A firefighting robot has a thin aluminium deck that floats on foam over its steel hull, and we need the piece that gives each side screw of the deck something to hold. It stands on the flat steel rim of the hull. The M6 screw is horizontal, 39 mm above the rim, and comes through a 6 mm long spacer that bears on the piece; 8 mm of the screw reaches past the spacer. A foam disc of 26 mm diameter is glued round the screw on the same face and needs support all over. The foam strip that seals the deck lies on the rim and begins 1 mm outside that face. A snagged hose can pull outward on the screw with 200 N. It gets wet with the hull, and we use 360 a year.

The screw offers 8 mm of thread, so I make the lug 8 mm thick and tap it right through. That is 1.3 screw diameters, and no separate nut is needed. Mild steel S235 welds straight to the rim and can be coated with the hull.

It is a flat piece, laser-cut and then tapped. The width is 26 mm to match the foam disc. The top ends 13 mm above the screw, and its corners are rounded by 6 mm, which still leaves the whole disc supported. The foot runs straight down 39 mm to the rim, for a total height of 52 mm.

The snagged hose bends it at the weld with 200 × 39 = 7,800 N mm. Over a section of 26 × 8 mm that is 28 MPa, so thread length sets the thickness and strength does not. The weld runs along the inner face and both ends only, because a bead on the outer face would lie under the sealing strip. The inner bead alone, 26 mm long with a 3 mm throat, takes 7,800 / 8 = 975 N at 13 MPa.

The part in build123d (millimetres):

```python
"""Deck lug. The origin is on the screw's axis, in the inner face; y points up, the rim lies at y = -39, and the spacer and foam disc bear on the face z = 8."""

import math
from build123d import *

RIM_Z, RIM_T = 549, 4
RIM_TOP = RIM_Z + RIM_T
LUG_Z = 592
DECK_LUG = (26, 8)
UP = (Align.CENTER, Align.CENTER, Align.MIN)


def outline(*points, plane=Plane.XY):
    """A closed sketch through (x, y); a third number rounds that corner, or chamfers it if negative."""
    ring = []
    for before, here, after in zip(points[-1:] + points[:-1], points, points[1:] + points[:1]):
        corner, size = Vector(*here[:2]), here[2] if len(here) > 2 else 0
        a, b = (Vector(*before[:2]) - corner).normalized(), (Vector(*after[:2]) - corner).normalized()
        half = math.radians(a.get_angle(b)) / 2
        back = size / math.tan(half) if size > 0 else -size
        crown = corner + (a + b).normalized() * (size / math.sin(half) - size) if size > 0 else None
        ring.append((corner + a * back, crown, corner + b * back))
    with BuildSketch(plane) as sketch:
        with BuildLine():
            for (start, crown, end), following in zip(ring, ring[1:] + ring[:1]):
                if crown is not None:
                    ThreePointArc(start, crown, end)
                elif start != end:
                    Line(start, end)
                if (following[0] - end).length > 1e-6:
                    Line(end, following[0])
        make_face()
    return sketch.sketch


def drill(points, d, depth=None, plane=Plane.XY):
    """Holes at points of a plane: right through, or blind against its normal."""
    with Locations(*[plane.location * Pos(x, y, 0 if depth is None else -depth) for x, y in points]):
        Cylinder(d / 2, 4000 if depth is None else depth, align=Align.CENTER if depth is None else UP, mode=Mode.SUBTRACT)


half, foot = DECK_LUG[0] / 2, RIM_TOP - LUG_Z
with BuildPart() as lug:
    extrude(outline((-half, foot), (half, foot), (half, half, 6), (-half, half, 6)), DECK_LUG[1])
    drill([(0, 0)], 6)

result = lug.part
```
